- Holds a drone's battery above its circuit board. Datum: centre of the deck's top face, nose toward −Y.
- Battery: 195 mm along Y, 150 mm wide, 72 mm high, 4.2 kg, changed by hand several times a day.
- It rests on four foam pads at (±50, ±31), each 34 mm wide and 56 mm long along Y. Foam strips at its sides are 4.5 mm thick when pressed.
- Supports: four spacers at (±66, ±66), 30 mm high, with M4 threads.
- Two straps, 25 mm wide, round battery and tray at Y = ±38.
- Leads cross up to 25 mm above the deck.
- Canopy wall at radius 160 mm.
- Hard landing: 405 N downward.
- 600 a year.

The landing sets the thickness. Each side of the tray is a beam between two spacers, loaded 35 mm in from each: 101 N × 35 mm = 3.5 N m. Where the strap's notch narrows it, 47 mm of width is left. At 2 mm thick that gives about 113 MPa; 5052-H32 yields near 190. At 1.5 mm it would be about 200.

At 600 a year I cut it from sheet by laser and bend it. Four lips, 18 mm high, stand round the battery with room for the foam, so the battery drops into place and the straps only have to hold it down. The side lips lie between the straps. Each strap runs in a notch 30 mm wide and can't creep along the tray.

A 56 × 120 mm window in the middle saves weight where the pads don't bear. The underside is flat, so nothing hangs into the leads. The lips' corners are rounded for the hands that change the battery.

The part in CadQuery (millimetres):

```python
"""Battery tray. Its underside is z = 0, 30 mm above the deck's top face."""

import cadquery as cq

CLEAR = {3: 3.4, 4: 4.5, 5: 5.5}  # clearance holes
TRAY_POST = 66
TRAY_T = 2
TRAY_W = 162
TRAY_LIP = 18
TRAY_BEND = 2
TRAY_CORNER = 4
BATTERY_L = 195
BATTERY_W = 150
BELT_Y = 38
BELT_W = 25
BELT_PLAY = 2.5
BUFFER_SET = 4.5

TRAY_POSTS = [(x, y) for x in (-TRAY_POST, TRAY_POST) for y in (-TRAY_POST, TRAY_POST)]
TRAY_HALF = BATTERY_L / 2 + BUFFER_SET + TRAY_T / 2
SIDE_X, SIDE_W = BATTERY_W / 2 + BUFFER_SET, 2 * (BELT_Y - BELT_PLAY) - BELT_W  # a lip on each side, between the straps


def tray_cutouts():
    posts = cq.Workplane("XY").pushPoints(TRAY_POSTS).circle(CLEAR[4] / 2).extrude(TRAY_T)
    notches = (  # the straps lie in these notches
        cq.Workplane("XY")
        .rarray(BATTERY_W + 20, 2 * BELT_Y, 2, 2)
        .rect(20, BELT_W + 2 * BELT_PLAY)
        .extrude(TRAY_T)
        .edges("|Z")
        .fillet(2)
    )
    sides = (  # where the side lips begin
        cq.Workplane("XY")
        .rarray(2 * (SIDE_X - TRAY_BEND) + 20, 1, 2, 1)
        .rect(20, 2 * BELT_Y)
        .extrude(TRAY_T)
    )
    window = cq.Workplane("XY").rect(56, 120).extrude(TRAY_T).edges("|Z").fillet(12)
    return posts, notches, sides, window


inner, outer = TRAY_HALF - TRAY_T / 2, TRAY_HALF + TRAY_T / 2
tray = (
    cq.Workplane("YZ")
    .polyline([
        (-outer, 0), (outer, 0), (outer, TRAY_LIP), (inner, TRAY_LIP),
        (inner, TRAY_T), (-inner, TRAY_T), (-inner, TRAY_LIP), (-outer, TRAY_LIP),
    ])
    .close()
    .extrude(TRAY_W / 2, both=True)
)
tray = tray.edges("|X").edges(">>Z[1]").fillet(TRAY_BEND)
tray = tray.edges("|X").edges("<Z").fillet(TRAY_BEND + TRAY_T)
tray = tray.edges("|Y").edges(">Z").fillet(TRAY_CORNER)

for cutout in tray_cutouts():
    tray = tray.cut(cutout)

lip = (
    cq.Workplane("XZ")
    .polyline([
        (BATTERY_W / 2 - 5, 0), (SIDE_X + TRAY_T, 0), (SIDE_X + TRAY_T, TRAY_LIP),
        (SIDE_X, TRAY_LIP), (SIDE_X, TRAY_T), (BATTERY_W / 2 - 5, TRAY_T),
    ])
    .close()
    .extrude(SIDE_W / 2, both=True)
)
lip = lip.edges("|Y").edges(">>Z[1]").edges(">X").fillet(TRAY_BEND)
lip = lip.edges("|Y").edges("<Z").edges(">X").fillet(TRAY_BEND + TRAY_T)
lip = lip.edges("|X").edges(">Z").fillet(TRAY_CORNER)

result = tray.union(lip).union(lip.rotate((0, 0, 0), (0, 0, 1), 180))
```
